- Covers a scan motor and its wiring on the side of a laser welding head.
- Datum: lower front corner of the head's side face; u backward, v up, w outward.
- Side face: room for a rim of 149 × 188. A sealing cord lies in it along u = 8.5 and 146.5, v = 3 and 185.5. M5 threads at u = 137, v = 13, 95 and 163.
- Floor plate at v = 0, reaching out to w = 86. M5 screws come up through it at w = 20, u = 20 and 60.
- Scan motor: 40 across at u = 93, v = 30, ending at w = 55, with a lead from its end.
- Two 16 mm warning lamps, with M16 × 1 threads and no nuts, face forward at w = 22, v = 122 and 149.
- Spatter, dust, splashed water: IP64.
- 200 a year, with no money for a permanent mould.

The hood needs thick places for screws and lamps and thin walls elsewhere. Folded sheet would need welded bosses, so I cast it in A356 in sand and machine only rim, underside and holes.

The walls are 5 mm. The front is 11 mm, because the sealing cord runs 8.5 mm behind the front edge and the rim has to cover it. The underside is 7.5 mm, which gives the two M5 screws from the floor 1.5 diameters of thread.

It stands 83 mm out from the head. Inside, 23 mm remain beyond the motor for its lead to bend. Three posts along the rear wall take the side screws. Their heads sit 30 mm from the joint, on sealing washers, so M5 × 40 will do. The lower two lie at the bottom of deep counterbores. The top one's runs out in the slope, 3 to 11 mm deep, and its head stands up to 2.5 mm proud. The lamps get spot-faced seats. The upper outer edge is sloped off, and the sides taper 1.5° for the pattern.

The part in FreeCAD (millimetres):

```python
"""Scanner hood. From the brief's datum: x = u - 200, y = v - 65, z = w."""

import math
import FreeCAD as App
import Part
from FreeCAD import Vector

SCREW_D, CLEAR, COUNTERBORE_D = 5, 5.5, 9.5  # M5, with room for the sealing washer
STOCK = 3

BODY_RIGHT, BODY_FRONT, BODY_LOW, BODY_TOP = 80, -200, -65, 123
HOOD_KNEE = (163, 40)
HOOD_RIDGE = 97
HOOD_REAR = -51
HOOD_WALL = 5
HOOD_FRONT_WALL = 11
HOOD_FLOOR = 7.5
HOOD_LAMPS = (102, (57, 84))
HOOD_POSTS = (-52, 30, 98)


def hood_wedge(inset=0, front=0, low=-STOCK):
    """The hood's form, in its own frame: x backward, y up, z away from the head."""
    high = HOOD_KNEE[0] - BODY_RIGHT - inset
    x0, x1 = BODY_FRONT + front, HOOD_REAR - inset
    y0, y1 = BODY_LOW + low, BODY_TOP - inset
    draft = (high + STOCK) * math.tan(math.radians(1.5))

    # makeWedge tapers along its y axis; the turn takes x, y, z to y, z, x
    wedge = Part.makeWedge(y0, -STOCK, x0, x0 + draft, y0 + draft,
                           y1, high, x1, x1 - draft, y1 - draft)
    wedge = wedge.rotated(Vector(0, 0, 0), Vector(1, 1, 1), 120)

    slope = Part.makePolygon([
        Vector(0, HOOD_KNEE[1] - inset / 2, high),
        Vector(0, BODY_TOP - inset, HOOD_RIDGE - BODY_RIGHT - inset / 2),
        Vector(0, 200, 0),
        Vector(0, 200, 200),
        Vector(0, HOOD_KNEE[1] - inset / 2, high),
    ])
    wedge = wedge.cut(Part.Face(slope).extrude(Vector(BODY_FRONT - 10, 0, 0)))
    return wedge.makeFillet(3, [e for e in wedge.Edges if e.CenterOfMass.z > 0])


def rectangle(x, y, z, length, width):
    """A rectangular wire centred on (x, y, z)."""
    a, b = length / 2, width / 2
    return Part.makePolygon([
        Vector(x - a, y - b, z),
        Vector(x + a, y - b, z),
        Vector(x + a, y + b, z),
        Vector(x - a, y + b, z),
        Vector(x - a, y - b, z),
    ])


def scanner_hood_room():
    room = hood_wedge(HOOD_WALL, HOOD_FRONT_WALL, HOOD_FLOOR)
    # posts for the screws
    growth = 2 * 90 * math.tan(math.radians(1))
    for y in HOOD_POSTS:
        foot = rectangle(HOOD_REAR - 8, y, -STOCK, 23, 16)
        head = rectangle(HOOD_REAR - 8, y, 90 - STOCK, 23 + growth, 16 + growth)
        room = room.cut(Part.makeLoft([foot, head], True, True))
    return room


hood = hood_wedge().cut(scanner_hood_room())
hood = hood.common(Part.makeBox(170, 200, 100, Vector(BODY_FRONT - 10, BODY_LOW, 0)))

# hood screws: clearance holes and counterbores
for y in HOOD_POSTS:
    hood = hood.cut(Part.makeCylinder(CLEAR / 2, 32, Vector(HOOD_REAR - 12, y, -1)))
    hood = hood.cut(Part.makeCylinder(COUNTERBORE_D / 2, 60, Vector(HOOD_REAR - 12, y, 30)))

# tapped holes for the foot screws
for x in (-180, -140):
    hood = hood.cut(Part.makeCylinder(SCREW_D / 2, HOOD_FLOOR + 2.5,
                                      Vector(x, BODY_LOW - 0.5, 100 - BODY_RIGHT), Vector(0, 1, 0)))

# lamp holes, stepped from the front
for y in HOOD_LAMPS[1]:
    seat = Vector(BODY_FRONT + 1.5, y, HOOD_LAMPS[0] - BODY_RIGHT)
    hood = hood.cut(Part.makeCylinder(11, 3, seat, Vector(-1, 0, 0)))
    hood = hood.cut(Part.makeCylinder(8, HOOD_FRONT_WALL + 2, seat, Vector(1, 0, 0)))

result = hood
Part.show(result)
```
